Each end of a spindle motor's rotor needs a place where its balance can be corrected once the rotor is assembled, for running at 7,500 rpm; with two a motor, that makes 2,000 a year. The part sits on a shaft seat ground to 60.06 mm, against the end face of the rotor core, and at the drive end it also fills the 24 mm between that face and a 70 mm shaft collar. Round the shaft, an aluminium ring, 94 mm inside and 138 mm outside, stands 14 mm out from the core, and fixed winding heads leave a clear bore of 150 mm.

Correction works best far from the axis, but the aluminium ring is in the way near the core. So the disc is stepped. An 80 mm hub passes inside the ring with 7 mm to spare, and an 8 mm thick rim starts 16 mm out, 2 mm beyond the ring's end.

The rim is 128 mm across, which leaves 11 mm to the windings. Twelve M6 threads on a 110 mm circle take set screws wherever weight is missing, so nothing has to be drilled away.

The hub is 24 mm long and serves as the spacer between core and collar. The bore is ground to 60 mm and grips the seat by 0.06 mm. Turning it from C45 hollow bar saves drilling out the bore, and one shape serves both ends.

The part in CadQuery (millimetres):

```python
"""Balance disc. Its hub bears on the rotor stack at z = 0; set screws in the rim balance the rotor."""

import cadquery as cq

LEAD_IN = 1  # chamfer of the bore at the rim's end
ROTOR_BORE = 60
DISC_D, DISC_T, DISC_HUB_D, DISC_L = 128, 8, 80, 24  # balance discs
BALANCE_PCD, BALANCE_HOLES = 110, 12

bore, hub, rim, web = ROTOR_BORE / 2, DISC_HUB_D / 2, DISC_D / 2, DISC_L - DISC_T
disc = (
    cq.Workplane("XZ")
    .moveTo(bore + 0.5, 0)
    .lineTo(hub - 0.5, 0)
    .lineTo(hub, 0.5)
    .lineTo(hub, web - 2)
    .tangentArcPoint((hub + 2, web), relative=False)
    .lineTo(rim - 0.5, web)
    .lineTo(rim, web + 0.5)
    .lineTo(rim, DISC_L - 0.5)
    .lineTo(rim - 0.5, DISC_L)
    .lineTo(bore + LEAD_IN, DISC_L)
    .lineTo(bore, DISC_L - LEAD_IN)
    .lineTo(bore, 0.5)
    .close()
    .revolve(360, (0, 0), (0, 1))
)
holes = (
    cq.Workplane("XY")
    .polarArray(BALANCE_PCD / 2, 0, 360, BALANCE_HOLES)
    .circle(3)
    .extrude(DISC_L)
)

result = disc.cut(holes)
```
